Please design the small case that holds the tilt sensor on the chest of a powered walking brace. The sensor tells the brace when the wearer leans forward to start a step, so it must not shift in its case.

The case sits on the outer face of a shoulder strap about 65 mm wide and 4 mm thick. Take the middle of its footprint as datum, with y up the strap. Two M4 screws come through the strap at x = ±14, y = 0, and stand 8 mm proud of it. The sensor's lead passes through the strap at x = 0, y = 13. The sensor module is 14 × 18 × 4 mm, with its lead at one short end. Keep the case within 60 mm across and 25 mm high. Arms and crutch straps brush over it, and it gets sweat and wiping. We need 50 a year.

The case has to clear two screws, a module and a lead hole, and slip under a passing arm. A round puck, 44 mm across and 20 high with a 7 mm radius round its top, does that and has no corner to catch.

At 50 a year it is printed in PA12 powder and painted; a mould would not pay. The underside has one pocket, 15 × 32 mm and 15 deep. The module is glued to the pocket's roof, lengthwise between the screws, with 0.5 mm free on each side. The pocket reaches 16 mm up the strap, so the lead drops straight to its hole at 13.

Nylon threads would wear, so the two holes take heat-set M4 inserts. They are 10 mm deep for 8 mm of screw. They are 5.6 mm wide, to suit a common M4 insert; a 5 mm hole would be 0.6 mm too tight, and the insert would push molten nylon out under the case. Between each hole and the pocket stand 3.7 mm of wall, which keeps the insert from breaking through. A shallow ring, 24 mm across, marks the top.

CAD program (CadQuery, mm):

```python
"""Tilt case."""

import cadquery as cq

WALL = 2.5
INSERT_L = 6
BOARD_CORNER = 3
STRAP_SCREW_PITCH = 28
TILT_D = 44
TILT_H = 20
TILT_EDGE = 7
TILT_RING = (24, 2)
TILT_MODULE = (14, 18, 4)
TILT_ROOM = 32


def strap_screws(middle):
    return [(middle + side * STRAP_SCREW_PITCH / 2, 0) for side in (1, -1)]


roof = TILT_H - 2 * WALL
case = (
    cq.Workplane("XY")
    .circle(TILT_D / 2)
    .extrude(TILT_H)
    .faces(">Z")
    .edges()
    .fillet(TILT_EDGE)
)
ring = (
    cq.Workplane("XY")
    .workplane(offset=TILT_H)
    .circle(TILT_RING[0] / 2)
    .circle(TILT_RING[0] / 2 - TILT_RING[1])
    .extrude(-1)
)
room = (
    cq.Workplane("XY")
    .rect(TILT_MODULE[0] + 1, TILT_ROOM)
    .extrude(roof)
    .edges("|Z")
    .fillet(BOARD_CORNER)
)
inserts = (
    cq.Workplane("XY")
    .pushPoints(strap_screws(0))
    .circle(5.6 / 2)  # for a common heat-set M4 insert
    .extrude(INSERT_L + 4)
)

result = case.cut(ring).cut(room).cut(inserts)
```
